Two parallel linear modules carry a robot's arm, and this part is the moving carriage of one. Heights count from the tops of its two rail blocks, widths from the module's middle. The blocks, 44 mm wide with M5 holes at 36 x 32 mm, stand 80 mm apart on a rail 15.5 mm to the left; their datum side faces right. The module's walls, 77.4 mm apart, end 8 mm up, and its fixed cover is 79 mm wide with its lower edge 17.5 mm up. A plate that joins both carriages lies 29 mm up, with M5 screws at 130 x 92 mm and, over one carriage only, two 5 mm dowels in line with the screws: 40 mm ahead of the middle on the right, 40 mm behind it on the left. The belt's back runs 5.6 mm up and 22.5 mm to the right, held from below by a 60 x 29 mm clamp with M4 screws at 50 x 22 mm, 10 mm behind the middle. One carriage takes up to 800 N down, 600 N up and 125 N from the belt. 240 a year.

The load has to get from under a fixed cover to a plate above it. The carriage therefore has a flat web below the cover and two wings that rise beside it. It is milled from 6061-T6, from above and then from below, 160 mm long and 102 mm wide.

The web is 6 mm thick and passes 1.5 mm under the cover's edge. The wings are 9.5 mm wide, 2 mm clear of cover and walls, and tapped M5 for the plate. With 400 N on the wing farther from the rail, 39.5 mm beyond the block, the web sees 400 x 39.5 / 960 = 16 MPa.

A belly 10 mm thick sits on the blocks, with counterbores for their screws. A lip 3 mm deep lies against the blocks' datum side and sets the carriage square. A pad beside it comes down to the belt's back, so the clamp squeezes the belt directly against the carriage. Two reamed holes take the dowels.

The model, in OpenSCAD:

```openscad
// Y carriage. x points to the rear, y to the right as seen from behind; z = 0 is the module's underside, 37 mm below the tops of the rail blocks.

$fn = 96;
eps = 0.01;

DOWEL_L = 12;
DOWEL_TIGHT = 4.97;
MOD_FLOOR = 7;
WING_OUT = 51;
WING_IN = 41.5;
WING_TOP = 66;
WING_SCREW = 46;
WEB = [47, 53];
WING_DOWELS = [[-40, WING_SCREW], [40, -WING_SCREW]];
BLOCK_LIP = [1.2, 3];  // the lip lies against the Y blocks' datum side

// Rail blocks, size 20
RAIL_H = 30;
BLOCK_W = 44;
BLOCK_HOLES = [36, 32];

// Y axis
RAIL_U = -15.5;
CARRIAGE = 160;
BLOCKS = [-40, 40];
SCREWS = [-65, 65];

BELT_5M = [5, 20, 15, 1.17, 0.57, 2.0];
PULLEY_R = BELT_5M[0] * BELT_5M[1] / (2 * PI);
BELT_BACK = PULLEY_R + BELT_5M[3];
CLAMP = [60, 29, 6];
CLAMP_HOLES = [50, 22];
Y_BELT_U = 22.5;
Y_SHAFT_W = 25.5;
Y_CLAMP_S = 10;
CLEAR = 5.5;  // clearance holes
CBORE = 9.5;  // counterbores for cap screws

Y_CLAMP_W = Y_SHAFT_W + BELT_BACK;
block_top = MOD_FLOOR + RAIL_H;

half = CARRIAGE / 2;
side = RAIL_U + BLOCK_W / 2;
end = CLAMP[0] / 2;
r = 6.5;
lip = side + BLOCK_LIP[0];
out = Y_BELT_U + CLAMP[1] / 2;

function grid(size, x = 0, y = 0) =
    [for (i = [-1, 1], k = [-1, 1]) [x + i * size[0] / 2, y + k * size[1] / 2]];

function arc(x, y, r, from, to, steps = 24) =
    [for (i = [0 : steps]) let (a = from + (to - from) * i / steps) [x + r * cos(a), y + r * sin(a)]];

block_screws = [for (s = BLOCKS) each grid(BLOCK_HOLES, s, RAIL_U)];
wing_screws = [for (s = SCREWS, u = [-WING_SCREW, WING_SCREW]) [s, u]];

module block(x0, x1, y0, y1, z0, z1) {
    translate([x0, y0, z0]) cube([x1 - x0, y1 - y0, z1 - z0]);
}

// Holes that go down from a face at height top.
module holes(d, points, top, depth) {
    for (p = points)
        translate([p[0], p[1], top - depth]) cylinder(d = d, h = depth + eps);
}

// A web under the cover, a belly on the ball blocks and two wings that stand out through the slots.
module carriage() {
    difference() {
        block(-half, half, -WING_OUT, WING_OUT, WEB[0], WING_TOP);
        block(-half - eps, half + eps, -WING_IN, WING_IN, WEB[1], WING_TOP + eps);
    }
    block(-half, half, RAIL_U - BLOCK_W / 2, side, block_top, WEB[0] + eps);
}

module clamp_seat() {
    translate([Y_CLAMP_S, 0, Y_CLAMP_W])
        linear_extrude(WEB[0] + eps - Y_CLAMP_W)
            polygon(concat(
                [[-end - r, side], [end + r, side]],
                arc(end + r, lip + r, r, 270, 180),
                [[end, out], [-end, out]],
                arc(-end - r, lip + r, r, 0, -90)
            ));
}

difference() {
    union() {
        carriage();
        block(-half, half, side, lip, block_top - BLOCK_LIP[1], WEB[0] + eps);
        clamp_seat();
    }
    holes(CLEAR, block_screws, WEB[1], WEB[1]);
    holes(CBORE - 0.5, block_screws, WEB[1], 5);
    holes(5, wing_screws, WING_TOP, 15);
    holes(4, grid(CLAMP_HOLES, Y_CLAMP_S, Y_BELT_U), WEB[1], WEB[1] - Y_CLAMP_W + eps);
    holes(DOWEL_TIGHT, WING_DOWELS, WING_TOP, DOWEL_L / 2 + 2);
}
```
